We need a floor for the part of a robot track's trough where the cables leave it downward. Datum: track centreline (x) and centreline of the section's middle cross member (y), on the cross members' tops.

Cross members 140 wide lie at y = 0, 850 and 1630, with M6 threads at x = ±305, 35 beyond each centreline; welding scatters them slightly. The next floor sheet starts at y = 0. Joint straps begin at y = 1890 and must stay reachable. An end deck lies 47 below the datum from y = 1700, and scraps mustn't get in under the floor there.

A rack's teeth reach in to x = −329 above the floor, and the opposite beam face is at x = +370; the floor goes in after the racks. Eight cables, 141 wide side by side and centred near x = 70, go down just short of the last cross member. It carries only cables and dropped scraps. 40 a year.

Only light things lie on this floor, so 3.04 mm S235 sheet will do, laser-cut with its window and screw holes in one go and bent once.

At 660 wide it fits the 699 between rack teeth and beam: it is lowered off-centre and then slid 10 sideways. It ends at y = 1850, which leaves 40 before the joint straps. There a lip 49 deep turns down to 1 mm above the end deck. It closes the gap to scraps over the sheet's own width and stiffens the edge, which overhangs the last cross member by 150.

Sheet and lip alone wouldn't keep scraps out at the sides: the beam faces are at x = ±370, which leaves 40 open on either side. Two blocks of closed-cell foam, 45 wide, 50 high and 150 long, therefore go on the parts list with each floor. Once the floor is screwed down, they are pressed in between it and the beams, on the end deck from y = 1700 to 1850, and end level with the floor's top. The gaps squeeze them by 5, which holds them.

The window is 180 × 140, centred at x = 70, y = 1480. The cables can drop side by side without crossing, and 10 mm of sheet remain before the cross member, enough for a rubber edge trim. Its corners have a radius of 20, which the trim can follow.

Six 7.5 holes for M6 screws allow for the weldment's scatter. The sheet is painted.

The model, in CadQuery:

```python
"""Feed floor."""

import cadquery as cq

SHEET = 3.04
PLATE_T = 25.4
BEND_R = 4
SHEET_HOLE = 7.5  # M6, with room for the weldment's scatter
SKIM = 0.4
SECTION = 4000
BED = 2 * SECTION
FLANGE_T = PLATE_T - SKIM
BEAM_L = SECTION - 2 * FLANGE_T
CROSS_W = 140
DECK_W = 275
FOOT_PITCH = 850
FOOT_YS = [k * FOOT_PITCH for k in range(-2, 3)]
CROSS_END = BEAM_L / 2 - DECK_W - CROSS_W / 2
CROSS_YS = [-CROSS_END, *FOOT_YS[1:-1], CROSS_END]
COVER_SEAM = 1
FLOOR_W = 660  # above the end deck, foam blocks fill the 40 left to each beam
MIDDLE_FLOOR_L = 1850
FLOOR_LIP = 49
FLOOR_SCREW_X, FLOOR_SCREW_Y = 305, 35
FLOOR_HOLES = [(x * FLOOR_SCREW_X, y + FLOOR_SCREW_Y) for y in CROSS_YS[2:] for x in (-1, 1)]
CHAIN_X = -70
FEED, FEED_R, FEED_Y = (180, 140), 20, 4520


def trough_floor(length):
    bend_y = length - SHEET - BEND_R
    return (
        cq.Workplane("YZ")
        .moveTo(COVER_SEAM / 2, 0)
        .lineTo(bend_y, 0)
        .tangentArcPoint((length - SHEET, -BEND_R), relative=False)
        .lineTo(length - SHEET, SHEET - FLOOR_LIP)
        .lineTo(length, SHEET - FLOOR_LIP)
        .lineTo(length, -BEND_R)
        .tangentArcPoint((bend_y, SHEET), relative=False)
        .lineTo(COVER_SEAM / 2, SHEET)
        .close()
        .extrude(FLOOR_W / 2, both=True)
        .copyWorkplane(cq.Workplane("XY", origin=(0, 0, SHEET)))
        .pushPoints(FLOOR_HOLES)
        .hole(SHEET_HOLE, SHEET)
    )


def make_middle_floor():
    return trough_floor(MIDDLE_FLOOR_L)


FEED_AT = (-CHAIN_X, BED - SECTION / 2 - FEED_Y)

feed = (
    cq.Workplane("XY")
    .box(*FEED, SHEET, centered=(True, True, False))
    .edges("|Z")
    .fillet(FEED_R)
    .translate((*FEED_AT, 0))
)

result = make_middle_floor().cut(feed)
```
